Each of a carriage's two welding torches hangs from a round stem. This bracket joins the stem to an adjusting slide and lets the welder turn and lock it by hand.

- The slide has two M5 threads, 10 mm deep and 30 mm apart, one above the other. Their midpoint is the datum. The slide's face reaches 25 mm above and below it, and 16 mm past it toward the stem.
- The stem is 13.96 mm across and square to the slide's face, 64 mm to the side and 52 mm down.
- One torch needs the stem's grip in front of the mounting plate, the other needs it behind; the same piece should do both.
- The welder may want the bracket shifted 15 or 30 mm sideways.
- Torch and holder weigh 1.5 kg, up to 116 mm in front of the slide's face.
- The stem must turn and slide when eased, without rocking.
- Hot spatter; 800 a year.

To serve both torches, the plate is milled on both faces to 10 mm and can be mounted on either. Turned over, its boss points the other way. Three pairs of 5.5 mm holes give the sideways shifts; the last pair also changes the height by 15 mm. When the bracket is turned over on that pair, the slide's end reaches 30 + 16 = 46 mm from the middle of the first pair. If the milling ended at 37 mm, as on the other face, the toe of the lower rib would stand over 4 mm above the milled face there and hit the slide. So on the ribs' side the milling reaches 47 mm and cuts that toe away.

The boss is 54 mm long, almost four stem diameters, against rocking. It is reamed to 14 mm and slit 2 mm wide on its outer side. A lug there takes an M6 clamp stud 16 mm from the stem's axis: clear in the upper half, tapped in the lower, so a hand lever closes the slit.

A356 sand casting makes plate, boss and lug in one piece. The mould parts along the plate, so the overhanging lug needs a core between it and the parting. Two ribs tie the boss to the plate. The load bends the plate with 15 N × 116 mm = 1.7 N m. At about 35 mm wide and 9.4 mm thick it has 515 mm³, so some 3 MPa.

The part in build123d (millimetres):

```python
"""Torch bracket."""

from functools import cache
from math import cos, radians, sin
from typing import NamedTuple
from build123d import *

STOCK = 1.5  # on faces that are milled; their square edges are broken 0.3 or tumbled, and drawn sharp
DRAFT = 1.5
DEEP_DRAFT = 1
LEAD_IN = 0.5
PITCH = {2.5: 0.45, 3: 0.5, 4: 0.7, 5: 0.8, 6: 1.0, 8: 1.25, 10: 1.5, 12: 1.75}
CLEARANCE = {2.5: 2.9, 3: 3.4, 4: 4.5, 5: 5.5, 6: 6.6, 8: 9}
MOUNT_PITCH = 30
BRACKET_T = 10
STEM_X = 64
STEM_Z = -52
STEM_D = 14
BOSS_D, BOSS_Y, LUG_X, LUG_Y, LUG_D, LUG_HALF, SLIT = 22, (-3, 51), 16, 34, 16, 13, 2
BRACKET_HOLES = [(x, z + side * MOUNT_PITCH / 2) for x, z in ((0, 0), (15, 0), (30, -15)) for side in (1, -1)]
Y = Vector(0, 1, 0)
Z = Vector(0, 0, 1)
CUT, COMMON = Mode.SUBTRACT, Mode.INTERSECT
UPRIGHT = (Align.CENTER, Align.CENTER, Align.MIN)
FAR = 700


def across(y=0):
    """The plane of x and z at y."""
    return Plane.XZ.offset(-y)


def outline(corners, plane=Plane.XY):
    """A closed sketch through corners (a, b) or (a, b, radius)."""
    points = [c[:2] for c in corners]
    if sum(p[0] * q[1] - q[0] * p[1] for p, q in zip(points, points[1:] + points[:1])) < 0:
        points.reverse()
    with BuildSketch() as sketch:
        Polygon(*points, align=None)
        for a, b, radius in (c for c in corners if len(c) > 2 and c[2]):
            fillet(sketch.vertices().sort_by_distance((a, b, 0))[0], radius)
    return plane * sketch.sketch


def oblong(a, b, radius=0, plane=Plane.XY):
    return outline([(a[0], b[0], radius), (a[1], b[0], radius), (a[1], b[1], radius), (a[0], b[1], radius)], plane)


def disc(d, at=(0, 0), plane=Plane.XY):
    with BuildSketch() as sketch:
        with Locations(at):
            Circle(d / 2)
    return plane * sketch.sketch


def block(x=(-FAR, FAR), y=(-FAR, FAR), z=(-FAR, FAR), mode=Mode.ADD):
    with Locations((min(x), min(y), min(z))):
        Box(abs(x[1] - x[0]), abs(y[1] - y[0]), abs(z[1] - z[0]), align=Align.MIN, mode=mode)


def peg(d, length, start=(0, 0, 0), way=Z, mode=Mode.ADD):
    with Locations(Plane(start, z_dir=way)):
        Cylinder(d / 2, length, align=UPRIGHT, mode=mode)


def drafted(sketch, length, way, taper=DRAFT, root=0, tip=0):
    """A solid drawn from a sketch with draft, its edges rounded at the root and the tip."""
    with BuildPart() as part:
        extrude(sketch, length, dir=way, taper=taper)
        for radius, end in ((root, 0), (tip, -1)):
            if radius:
                fillet(part.faces().filter_by(Axis((0, 0, 0), way)).group_by(Axis((0, 0, 0), way))[end].edges(), radius)
    return part.part


class Holes(NamedTuple):
    """Like holes that start at points and run along a way. kind: drill, tap, ream, bore or seat (a flat counterbore)."""
    name: str
    at: list
    way: Vector
    d: float
    depth: float
    kind: str = "drill"
    blind: bool = False
    mouth: float = 0  # diameter of a countersink or lead-in
    fine: float = 0  # pitch of a fine thread

    @property
    def pitch(self):
        return self.fine or PITCH[self.d]

    @property
    def cut_depth(self):
        """How far the full size goes."""
        return self.depth + (0 if self.blind or self.kind == "seat" else 2 * self.pitch if self.kind == "tap" else 1)

    @property
    def pilot(self):
        """Diameter and depth of the drill that goes first."""
        if self.kind == "tap":
            return round(self.d - self.pitch + 0.01, 1), self.cut_depth + 1.5 * self.pitch + 0.1
        if self.kind == "ream":
            return round(self.d - 0.2, 1), self.cut_depth + 0.7
        return self.d, self.cut_depth


def drill(*groups):
    """Cuts holes into the part being built."""
    for holes in groups:
        d, depth = holes.pilot
        profile = [(0, 0), (max(holes.mouth, holes.d) / 2, 0)]
        profile += [(holes.d / 2, (holes.mouth - holes.d) / 2)] if holes.mouth else []
        profile += [(holes.d / 2, holes.cut_depth)] + ([(d / 2, holes.cut_depth), (d / 2, depth)] if d < holes.d else [])
        profile += [(0, depth + (0 if holes.kind in ("seat", "bore") else 0.3 * d))]
        tool = Solid.revolve(outline(profile, Plane.XZ).face(), 360, Axis.Z)
        with Locations(*(Plane(p, z_dir=holes.way) for p in holes.at)):
            add(tool, mode=CUT)


BRACKET_PAD_X, BRACKET_PARTING = 37, 1.5
BRACKET_TOE_X = 47  # the lower rib's toe is milled off as far as this; turned over on the last holes, the slide's end reaches 46
LUG_AT = Vector(STEM_X + LUG_X, LUG_Y, STEM_Z)
BRACKET_BORES = {
    "plate": [Holes("stem", [(STEM_X, BOSS_Y[0], STEM_Z)], Y, STEM_D, BOSS_Y[1] - BOSS_Y[0], "ream", mouth=STEM_D + 2 * LEAD_IN),
              Holes("slide screws", [(x, 0, z) for x, z in BRACKET_HOLES], Y, CLEARANCE[5], BRACKET_T + STOCK)],
    "lug": [Holes("clamp stud, free half", [LUG_AT + Z * LUG_HALF], -Z, CLEARANCE[6], LUG_HALF - 1, blind=True),
            Holes("clamp stud", [LUG_AT + Z * LUG_HALF], -Z, 6, 2 * LUG_HALF, "tap")]}


@cache
def bracket_casting():
    """About the first pair of screws, its plate from y = 0."""
    stem, parting = (STEM_X, STEM_Z), across(BRACKET_PARTING)
    plan = outline([(-10, 23, 5), (17, 23, 8), (52, -10, 30), (STEM_X + 5, STEM_Z + 4), (STEM_X - 7, STEM_Z - 6), (12, -23, 8), (-10, -23, 5)], parting)
    seat_plan = [(-8, 21, 3), (16, 21, 6), (BRACKET_PAD_X - 1, 1, 3), (BRACKET_PAD_X - 1, -39, 2), (13.5, -21, 8), (-8, -21, 3)]
    with BuildPart() as bracket:
        extrude(plan, BRACKET_T - 0.3 - BRACKET_PARTING, dir=Y, taper=3)
        extrude(plan, BRACKET_PARTING - 0.3, dir=-Y, taper=30)
        extrude(outline(seat_plan, across(BRACKET_T - 1)), 1 + STOCK, dir=Y, taper=5)
        extrude(outline(seat_plan, across(1)), 1 + STOCK, dir=-Y, taper=5)
        add(drafted(disc(BOSS_D + 1, stem, parting), BOSS_Y[1] - BRACKET_PARTING, Y, DEEP_DRAFT, tip=1))
        add(drafted(disc(BOSS_D + 1, stem, parting), BRACKET_PARTING - BOSS_Y[0], -Y, 3, tip=1))
        for angle in (108, 140):
            rib = Plane((STEM_X, 0, STEM_Z), x_dir=(cos(radians(angle)), 0, sin(radians(angle))), z_dir=(-sin(radians(angle)), 0, cos(radians(angle))))
            root = Plane(rib.origin + Y * (BRACKET_T - 1), x_dir=rib.x_dir, z_dir=Y)
            with BuildPart(mode=Mode.PRIVATE) as gusset:
                extrude(oblong((6, 27), (-2.4, 2.4), 0, root), 20, taper=2)
                extrude(outline([(0, -5), (32, -5), (9, 18), (0, 18)], Plane(root.origin, x_dir=rib.x_dir, z_dir=rib.x_dir.cross(Y))), 5, both=True, mode=COMMON)
            add(gusset.part)
        extrude(outline([(STEM_X + 4, LUG_Y - LUG_D / 2 - 1), (LUG_AT.X + LUG_D / 2, LUG_Y - LUG_D / 2 + 0.5, LUG_D / 2 - 0.8), (LUG_AT.X + LUG_D / 2, LUG_Y + LUG_D / 2 - 0.5, LUG_D / 2 - 0.8),
                         (STEM_X + 4, LUG_Y + LUG_D / 2 + 1)], Plane.XY.offset(STEM_Z)), 8.5, both=True)
        peg(LUG_D - 1.5, 2 * LUG_HALF + STOCK, LUG_AT - Z * LUG_HALF)
    return bracket.part


with BuildPart() as bracket:
    add(bracket_casting())
    block((-FAR, BRACKET_PAD_X), (-FAR, 0), mode=CUT)
    block((-FAR, BRACKET_TOE_X), (BRACKET_T, FAR), mode=CUT)
    block((STEM_X + 7, FAR), (LUG_Y - LUG_D / 2, LUG_Y + LUG_D / 2), (STEM_Z + LUG_HALF, STEM_Z + LUG_HALF + 3), CUT)
    block((STEM_X, FAR), z=(STEM_Z - SLIT / 2, STEM_Z + SLIT / 2), mode=CUT)
    drill(*BRACKET_BORES["plate"], *BRACKET_BORES["lug"])

result = bracket.part
```
